- Job: encloses the screw of an outdoor electric actuator, joins gearbox to front cap and keeps the nut from turning.
- Datum: rear end face and screw axis; +x points away from the motor.
- Nut: 40 mm across, 37 mm long, with a 47.6 mm square slider. It starts 0.5 mm in, travels 200 mm and meets the cap's spigot through a 3 mm buffer. Torque: up to 3.5 Nm.
- Gear cover and cap have round 47.6 mm spigots, 2.5 and 6.05 mm into the tube.
- Four M5 screws enter each end at (±22, ±30). The rear ones reach 17.5 mm in, through 9 mm steel spacers under the tube, and share 11,350 N standing pull. The front ones share 3,000 N.
- Customers' sensors, outside on +x, must find a magnet in the nut anywhere in the stroke.
- Room: 29.5 mm towards the motor, 61 mm opposite, 50 mm to each side.
- -20 to 60 °C, IP65; 6,000 a year.

The tube must guide a square slider, take screws at both ends and let a magnet be sensed through its wall. One constant section does all three, so it is extruded in 6063-T6, which is also non-magnetic.

- **Room:** 48 mm square, 0.4 mm over the slider. A round bore would need a separate key.
- **Length:** 0.5 + 37 + 3 + 200 + 6.05 = 246.55 mm.
- **Corners:** four 4.2 mm ports come out of the die at tapping size and are tapped M5, 20 mm deep, at each end. The 5 mm outer radius is concentric with each port, which leaves room for the 9 mm spacers.
- **Standing pull:** 11,350 / 4 = 2,838 N a screw. That is 2,838 / (π x 5 x 17.5) = 10 MPa on the thread's cylinder, and 2,838 / 41.5 mm² = 68 MPa under a spacer.
- **Sides:** the ports need a body 70 mm wide. Two dovetail channels between them bring the wall down from 11 to 3 mm.
- **Sensors:** a slot with a 22 mm mouth runs the full length on +x, over a 3 mm wall.

The part in build123d (millimetres):

```python
"""Cover tube."""

from build123d import *

STROKE = 200
BOLTS = [(x, y) for x in (-22, 22) for y in (-30, 30)]
GASKET_GAP = 0.45
TUBE_L, TUBE_PORT, TUBE_TAP = STROKE + 47 - GASKET_GAP, 4.2, 20
TUBE_ROOM = 48  # square: it guides the nut and keeps it from turning
CHANNEL = [(-18, 33.2, 1), (-11, 31.5, 0.6), (-13, 27, 0.5), (13, 27, 0.5), (11, 31.5, 0.6), (18, 33.2, 1)]
TUBE_BODY = [(-27, 35, 5), (-19.5, 35, 3), *CHANNEL, (19.5, 35, 3), (27, 35, 5)]
SENSOR_LIP = [(27, 17, 1), (32, 17, 2), (32, 11, 0.6), (30, 11, 0.6), (30, 14, 0.5), (27, 14, 0.5)]
UP = (Align.CENTER, Align.CENTER, Align.MIN)


def at(points, z):
    return [(x, y, z) for x, y in points]


def both_sides(half):
    return [(x, -y, r) for x, y, r in half] + half[::-1]


def profile(half):
    corners = both_sides(half)
    with BuildSketch() as sketch:
        Polygon(*[(x, y) for x, y, _ in corners], align=None)
        for x, y, r in corners:
            if r:
                fillet(sketch.vertices().sort_by_distance((x, y, 0))[0], r)
    return sketch.sketch


def tube_section():
    with BuildSketch() as section:
        add(profile(TUBE_BODY + SENSOR_LIP))
        RectangleRounded(TUBE_ROOM, TUBE_ROOM, 2, mode=Mode.SUBTRACT)
        with Locations(*BOLTS):
            Circle(TUBE_PORT / 2, mode=Mode.SUBTRACT)
    return section.sketch


with BuildPart() as tube:
    extrude(tube_section(), TUBE_L, dir=(0, 0, 1))
    with Locations(*at(BOLTS, 0), *at(BOLTS, TUBE_L - TUBE_TAP)):
        Cylinder(5 / 2, TUBE_TAP, align=UP, mode=Mode.SUBTRACT)

result = tube.part
```
